Between the three fingers of a lathe-loading gripper we need a sprung pusher. It bears on the end of a held wheel hub, and follows it into the chuck when the fingers open.

Distances are from the gripper's face, on its axis. Three shoulder screws on a 66 mm circle guide the pusher. Their 6 mm shanks are 50 mm long and end in heads 10 mm across and 2.5 mm high. Round each shank stands a 12 mm post, 38 mm long, with an 8.6 mm spring inside; the springs give 11 N together.

The working face rests at 55 mm, and must be able to go out to 60 and back to 53. The hub's end is a ring from 36 to 52 mm across, and may arrive 7 mm off centre. It must never strike a screw. The fingers are 20 mm wide, stand midway between the screws, and close to 27 mm from the axis. Coolant, chips; 600 a year.

Three arms, 15 mm wide, reach from the centre to the screws and pass between the fingers, about 11 mm clear. They cross the hub's end ring at three places.

The travel sets the heights. Each arm ends in a boss, so that the part is 15 mm thick there. Pushed back to 53 mm, the bosses land on the 38 mm posts. From the working face an 11 mm counterbore goes 10 mm deep. At 60 mm its floor meets the screw's head, which ends the stroke; at 53 mm the head is still 0.5 mm below the face. A hub off centre thus meets only the star.

The remaining 5 mm of each boss has a 6.6 mm hole, which slides on the shank and is too small for the spring to enter.

The load is 11 N, so aluminium will do: laser-cut from 15 mm plate, then milled to 4 mm between the bosses, with 8 mm radii where the arms meet.

The model, in CadQuery:

```python
"""Stop star. Its working face lies on z = 0, and the gripper is toward +z."""

import math
import cadquery as cq


def ring(pcd, count, start=0, at=(0, 0)):
    """Points evenly spaced on a bolt circle."""
    return [(at[0] + x, at[1] + y) for x, y in (polar(pcd / 2, start + 360 * k / count) for k in range(count))]


def polar(radius, angle):
    return radius * math.cos(math.radians(angle)), radius * math.sin(math.radians(angle))


CLEAR = {3: 3.4, 4: 4.5, 5: 5.5, 6: 6.6, 8: 9, 10: 11, 12: 13.5, 14: 15.5, 16: 18, 20: 22}
POSTS = ring(66, 3, 180)
STAR_FACE = 55
STAR_T = 4
GUIDE_D = 6
GUIDE_L = 50
STAR_H, STAR_W, STAR_ROOT, STAR_BOSS_D, STAR_BORE = 15, 15, 8, 14, 11  # each arm of the star ends in a boss, in which the screw's head stays sunk over the whole travel
STAR_PUSH = 5
STAR_SINK = STAR_FACE + STAR_PUSH - GUIDE_L


def star_body(height):
    star = cq.Workplane("XY")
    for x, y in POSTS:
        arm = (
            cq.Workplane("XY")
            .center(x / 2, y / 2)
            .slot2D(math.hypot(x, y) + STAR_W, STAR_W, math.degrees(math.atan2(y, x)))
            .extrude(height)
        )
        star = star.union(arm)
    return (
        star.edges("|Z")
        .filter(lambda e: math.hypot(e.Center().x, e.Center().y) < STAR_W)
        .fillet(STAR_ROOT)
    )


bosses = (
    cq.Workplane("XY", origin=(0, 0, STAR_T))
    .pushPoints(POSTS)
    .circle(STAR_BOSS_D / 2)
    .extrude(STAR_H - STAR_T)
)
holes = cq.Workplane("XY").pushPoints(POSTS).circle(CLEAR[GUIDE_D] / 2).extrude(STAR_H + 1)
bores = cq.Workplane("XY").pushPoints(POSTS).circle(STAR_BORE / 2).extrude(STAR_SINK)

result = star_body(STAR_T).union(bosses).cut(holes).cut(bores)
```
